- Job: carries a servo motor's torque into the waist gear of a palletizing robot.
- All heights are from the motor's mounting face.
- Motor shaft: Ø35, 79 long, 10 mm key whose top is 20.5 from the axis; shaft collar Ø45 ends at 7. The shaft's end is tapped M8 for a keeper of Ø52, with a copper sealing ring 44 × 52 × 0.5 under it and a bonded seal washer under its screw.
- Mating gear: 102 teeth, module 2.5, 160 mm off the axis, teeth from 54 to 79.
- Lip seal 72 × 95 × 10 between 10 and 20 keeps the gear grease off the motor; the wall round it has a Ø73 hole up to 30.
- The motor must come out with this part on it, through the seal.
- 71 N m peak, 3,000 rpm at most.
- 300 a year.

The centre distance fixes 26 teeth: 2.5 × (26 + 102)/2 = 160 mm. Their tips measure 70 mm, so they pass the wall's 73 mm hole when the motor is withdrawn. The seal's lip is tighter: off its track it closes to 1 or 2 mm under 72 mm, and can catch on an edge of 70 mm. A lead-in only 1 mm deep on the sleeve and square ends on the teeth would make such edges, 2.5 mm more than the 67.5 mm from which a 72 mm lip should be led in. So the lead-in runs from 67.5 mm at height 32 to 72 mm at height 25, and the tips are chamfered by 1.25 mm at both ends, which also brings them to 67.5 mm. As the teeth may still brush the lip, the seal is renewed whenever the motor has been out. The teeth also pass the new lip, so each time the motor goes in they are wrapped in thin greased film. It is drawn out downward once they are through the seal, when the motor is still 53 - 20 = 33 mm short of its seat and the teeth, then up to 47 mm, have not reached the gear.

At the peak the teeth carry 71/0.0325 = 2,180 N. Over the gear's 25 mm that is about 100 MPa at the root, modest for case-hardened 16MnCr5. The case also serves the seal's track, which runs at 11 m/s and is ground.

The part is turned, keywayed and hobbed. A sleeve runs from 7 to 32 mm and measures 72 mm up to its lead-in at 25 mm. Behind it a neck of 57 mm, below the teeth's 58.75 mm root, lets the hob run out. The teeth reach from 53 to 80 mm and overlap the gear by 1 mm at each end, so the chamfers take 0.25 mm of its width there, at the tips alone. The bore goes right through. As the pinion ends 1 mm beyond the shaft, the keeper clamps it against the collar. The copper ring under the keeper lies outside the keyway, whose corners reach a circle of 42.8 mm, so no grease gets round the lip seal through the bore.

The model, in CadQuery:

```python
"""Waist pinion."""

import math
import cadquery as cq

LEAD = 0.6


def polar(r, angle):
    return r * math.cos(math.radians(angle)), r * math.sin(math.radians(angle))


# gear
MODULE, TEETH = 2.5, 26

# motor shaft
SHAFT, KEY, KEY_TOP = 35, 10, 20.5

# pinion
START, LEAD_FROM, SLEEVE_TO, TEETH_FROM, END = 7, 25, 32, 53, 80
SEAL_D, NECK = 72, 57
LEAD_D = 67.5  # the diameter from which the seal's lip is led in


def gear_outline(plane, module, teeth):
    """Involute spur teeth, 20 degrees, one of them on +X, thinned for backlash."""
    pitch = module * teeth / 2
    base, tip, root = pitch * math.cos(math.radians(20)), pitch + module, pitch - 1.25 * module
    involute = lambda r: math.tan(a := math.acos(min(base / r, 1))) - a
    half = lambda r: math.degrees((math.pi / 2 - BACKLASH) / teeth + involute(pitch) - involute(r))
    at = lambda r, side, tooth: polar(r, 360 * tooth / teeth + side * half(r))
    low = max(base, root)
    wire = plane.moveTo(*at(root, -1, 0))
    for k in range(teeth):
        if low > root:
            wire = wire.lineTo(*at(low, -1, k))
        wire = (
            wire.threePointArc(at((low + tip) / 2, -1, k), at(tip, -1, k))
            .lineTo(*at(tip, 1, k))
            .threePointArc(at((low + tip) / 2, 1, k), at(low, 1, k))
        )
        if low > root:
            wire = wire.lineTo(*at(root, 1, k))
        if k < teeth - 1:
            wire = wire.lineTo(*at(root, -1, k + 1))
    return wire.close()


BACKLASH = 0.06  # of the module


def turned(*profile):
    """A solid of revolution about Z from (radius, z) corners."""
    return cq.Workplane("XZ").polyline(profile).close().revolve(360, (0, 0), (0, 1))


r, lead = SEAL_D / 2, LEAD_D / 2

pinion = turned(
    (0, START),
    (r, START),
    (r, LEAD_FROM),
    (lead, SLEEVE_TO),
    (NECK / 2, SLEEVE_TO),
    (NECK / 2, TEETH_FROM),
    (0, TEETH_FROM),
)

teeth = gear_outline(cq.Workplane("XY", origin=(0, 0, TEETH_FROM)), MODULE, TEETH).extrude(END - TEETH_FROM)
for z, way in ((TEETH_FROM, 1), (END, -1)):  # chamfered tips, so that the teeth don't catch the seal's lip
    teeth = teeth.cut(turned((lead - 1, z - way), (r, z - way), (r, z + way * (r - lead))))

# A bored hole with its lead-in
pinion = (
    pinion.union(teeth)
    .faces("<Z").workplane().hole(SHAFT)
    .faces("<Z").edges(cq.selectors.RadiusNthSelector(0)).chamfer(LEAD)
)

keyway = cq.Workplane("XY", origin=(0, 0, START)).box(
    KEY_TOP + 0.3, KEY, END - START, centered=(False, True, False)
)

result = pinion.cut(keyway)
```
